- Props a seat's steel bearer where it passes over the main ring of a moving platform.
- Height between the ring's top and the bearer's underside: 80 mm.
- Ring: box section 120 wide with 16 mm corner radii, so 88 mm of flat top. It runs at 60 degrees to the bearer.
- Bearer: box section 50 wide, 70 high, with 6 mm walls and 12 mm corner radii, so 26 mm of flat underside, centred over the ring.
- Both neighbours are structural steel.
- Load: about 2 kN down, from one seat and its occupant at 0.5 g; the direction varies as the platform tilts.
- Dry hall, eight a year.

At 2 kN almost any short post is strong enough, so fit and welding decide. I stand an 80 mm offcut of the bearer's own bar on end: 50 × 70 × 6 box section in S355. It needs no extra stock and one straight saw cut at each end.

The 50 mm side lies across the bearer, so the stool is flush with it. The 70 mm side runs along it. The stool's two long walls come under the bearer's rounded corners and don't touch them: the gap is 1.6 mm at their inner face and 12 mm at the outer. So the two end walls carry the load, on the 26 mm of flat underside, and they do bend it. With 1 kN from each in the middle of a 44 mm span, on a strip 35 mm wide, that is 1000 × 44 / 4 / (35 × 6² / 6) = 52 MPa, which is little for S355. The top is welded across both ends, 26 mm each; with a 4 mm throat these welds see 2000 / (2 × 26 × 4) = 10 MPa.

On the slanting ring this footprint, its corners rounded to 12 mm, reaches 23 × 0.866 + 13 × 0.5 + 12 = 38.4 mm from the ring's centre line. The flat top reaches 44, so the whole foot stands on flat metal, with 5.6 mm left for the weld, and can be welded all round.

CAD program (build123d, mm):

```python
"""Bearer stool. Stands on the ring, under a side seat.
Drawn lying down: its height runs along x, from its foot at x = 0; y is across the bearer, z along it."""

import math
from build123d import *

JOIST = (80, 80, 5)
BEARER = (50, 70, 6)


def tan(a):
    return math.tan(math.radians(a))


def box_section(section):
    w, h, wall = section
    with BuildSketch(mode=Mode.PRIVATE) as tube:
        RectangleRounded(w, h, 2 * wall)
        RectangleRounded(w - 2 * wall, h - 2 * wall, wall, mode=Mode.SUBTRACT)
    return tube.sketch


section = BEARER
x0 = 0
x1 = JOIST[1]
start = 0
end = 0

w, h = section[:2]
with BuildPart() as bar:
    extrude(Plane((x0 - w, 0, h / 2), x_dir=(0, 1, 0), z_dir=(1, 0, 0)) * box_section(section), x1 - x0 + 2 * w, dir=(1, 0, 0))
    split(bisect_by=Plane((x0, 0, 0), z_dir=(1, -tan(start), 0)))
    split(bisect_by=Plane((x1, 0, 0), z_dir=(-1, tan(end), 0)))

result = bar.part
```
